To tell a controller when a tilting joint has reached either end of its 90 degrees, this part turns with the joint and trips two inductive switches, 8 mm in diameter with a range of 2 mm. Their faces look inward at 41 mm from the axis, 90 degrees apart, with their centrelines 14 mm from the gearbox's face. It sits on the gearbox's hollow output hub, 45 mm outside, which ends 21 mm from that face; a 30 mm shaft lies inside the hub, and a 5.5 mm hole through the hub's wall, 14 mm from the gearbox's face and opposite the first switch when the joint is upright, gives access to it. Screw heads stand 5 mm off the face, the space is dry, the load is negligible, and 40 a year are used. The joint comes to rest on a rubber stop at each end, and its motor has an encoder.

Inductive switches respond best to plain steel, so the cam is laser-cut from 10 mm S235. Centred on the switches, it spans 9 to 19 mm from the gearbox's face, clear of the screw heads and within the hub's length.

A single lobe reaches a radius of 40 mm, which leaves a gap of 1 to the switches, half their range. It is 24 degrees wide, or 16.8 mm at the rim, twice a switch's diameter. Elsewhere the radius is 31, so the gap is 10 mm and the switch is surely off. As the switches stand 90 degrees apart, one lobe serves both ends. But it is centred on a switch only at the end itself: its edge reaches the switch's face 18 degrees before, and the switch's centreline 12 degrees before. The signal thus comes 12 to 18 degrees early, and doesn't by itself show that the end is reached. A controller that stopped on it could leave the joint up to 18 degrees short. A lobe only as wide as a switch, 8 mm, would still signal 6 to 11 degrees early, so the lobe keeps its width, and the rest is asked of the controller's designer: to take the signal as a warning, and to drive on slowly at limited torque until the encoder shows the joint at rest on its stop, 12 to 18 degrees further.

The bore is 45.3 mm, an easy fit on the hub. Opposite the lobe, an M5 thread runs in from the rim through 8.3 mm of metal. Its set screw passes the hole in the hub and bears on the shaft, which locks cam, hub and shaft together.

CAD program (build123d, mm):

```python
"""Switch cam. The lobe points along X; a set screw opposite passes through the gearbox's hub and locks both on the shaft.
z = 0 is the cam's side toward the gearbox, 9 mm from the gearbox's face."""

import math
from build123d import *

HULL_L = 880
WORM_HUB_D = 45
CAM_T = 10
CAM_R = 31
CAM_LOBE_R = 40
CAM_LOBE = 24  # degrees; it trips a switch 12 to 18 degrees before the end, and the controller drives on to the stop
LOW = (Align.CENTER, Align.CENTER, Align.MIN)
CUT = Mode.SUBTRACT


def polar(r, angle):
    return r * math.cos(math.radians(angle)), r * math.sin(math.radians(angle))


def holes(points, d, plane=Plane.XY):
    """Through holes in the part that is being built."""
    with Locations(*[plane * Pos(*p) for p in points]):
        Hole(d / 2, depth=HULL_L)


with BuildPart() as cam:
    with BuildSketch():
        Circle(CAM_LOBE_R)
        Polygon((0, 0), polar(2 * CAM_LOBE_R, -CAM_LOBE / 2), polar(2 * CAM_LOBE_R, CAM_LOBE / 2), align=None, mode=Mode.INTERSECT)
        Circle(CAM_R)
    extrude(amount=CAM_T)
    holes([(0, 0)], WORM_HUB_D + 0.3)
    with Locations(Plane((0, 0, CAM_T / 2), z_dir=(-1, 0, 0))):
        Cylinder(5 / 2, CAM_R + 1, align=LOW, mode=CUT)

result = cam.part
```
